A battery pack stands on edge at one end of a portable pump unit. This piece keeps it down when the parcel is dropped. Sizes in mm, from the middle of the case at table level.
- Pack: x 60 to 79, y ±33.5, z 4.2 to 41.8, 100 g. A foam pad 36 long and 2 thick lies on top, to be squeezed by 30%.
- Two bosses at (72, ±40.3), tops at z 9.5, for 2.2 mm screws.
- A bulkhead turns round the pack's ends as far as x 65.
- A circuit board above leaves room up to z 52.
- Worst load: 50 g upside down, 0.1 × 9.81 × 50 = 49 N upward.
- The pack must come out with a screwdriver.
- 20,000 a year.

Two screws low down and a load at the top call for an arch over the pack. I mould it in ABS as one strap, 10 mm wide at its feet and 2 mm thick. It starts at x 67 and so clears the bulkhead by 2 mm.

Its inside top lies at z 43.2, 1.4 mm above the pack, which gives the pad its 30% squeeze. The legs lean in by 1° so that the core draws downward. They clear the pack by 0.9 mm at the foot and 0.3 mm at the top. Flat feet with 2.4 mm holes take the screws.

Each leg carries 24.5 N in tension, which is nothing. The crown is the weak place. With the load at the pad's ends it bends by 24.5 × 16 = 390 N mm on 5.9 mm³, or 66 MPa if the corners give no help, more than ABS stands. It should bow until the pack bears near the legs, but the drop test must show that, or the crown gets thicker.

The model, in build123d:

```python
"""Battery plate."""

from build123d import *

BASE_Z = 2
WALL = 2.2
FLOOR_Z = BASE_Z + WALL
SMALL_HOLE = 2.4
PLATE_Z = 9.5
PLATE_T = 2
DECK_Z = PLATE_Z + PLATE_T
BATTERY, BATTERY_SCREWS = (60, 79, -33.5, 33.5, FLOOR_Z, 41.8), [(72, -40.3), (72, 40.3)]
BATTERY_PAD_T = 2
PAD_SQUEEZE = 0.3


def rod(start, way, length, d, d_end=None):
    """A round bar, or a cone, from a point along a direction."""
    plane = Plane(start, z_dir=way)
    return Solid.make_cylinder(d / 2, length, plane) if d_end in (None, d) else Solid.make_cone(d / 2, d_end / 2, length, plane)


def hole(at, z0, z1, d):
    return rod((*at, z0), (0, 0, z1 - z0), abs(z1 - z0), d)


def rib(x0, x1, y0, y1, z_root, z_tip, draft=0.6):
    """These sizes at its root, with draft."""
    return Solid.extrude_taper(Face.make_rect(abs(x1 - x0), abs(y1 - y0), Plane(((x0 + x1) / 2, (y0 + y1) / 2, z_root), x_dir=(1, 0, 0), z_dir=(0, 0, z_tip - z_root))), (0, 0, z_tip - z_root), draft)


def plate(x0, x1, y0, y1, z=0, r=2):
    with BuildSketch(Plane.XY.offset(z)) as sketch:
        with Locations(((x0 + x1) / 2, (y0 + y1) / 2)):
            RectangleRounded(x1 - x0, y1 - y0, r)
    return sketch.sketch


def battery_arch(grow=0, half=5):
    x, end, top = BATTERY_SCREWS[0][0], BATTERY[3] + 0.9, BATTERY[5] + BATTERY_PAD_T * (1 - PAD_SQUEEZE)
    return rib(x - half, x + half, -end - grow, end + grow, PLATE_Z, top + grow, 1)


x, y = BATTERY_SCREWS[1]
with BuildPart() as part:
    add(battery_arch(PLATE_T))
    extrude(plate(x - 5, x + 5, -y - 3.3, y + 3.3, PLATE_Z), amount=PLATE_T)
    add(battery_arch(0, 8), mode=Mode.SUBTRACT)
    add([hole(at, PLATE_Z, DECK_Z, SMALL_HOLE) for at in BATTERY_SCREWS], mode=Mode.SUBTRACT)

result = part.part
```
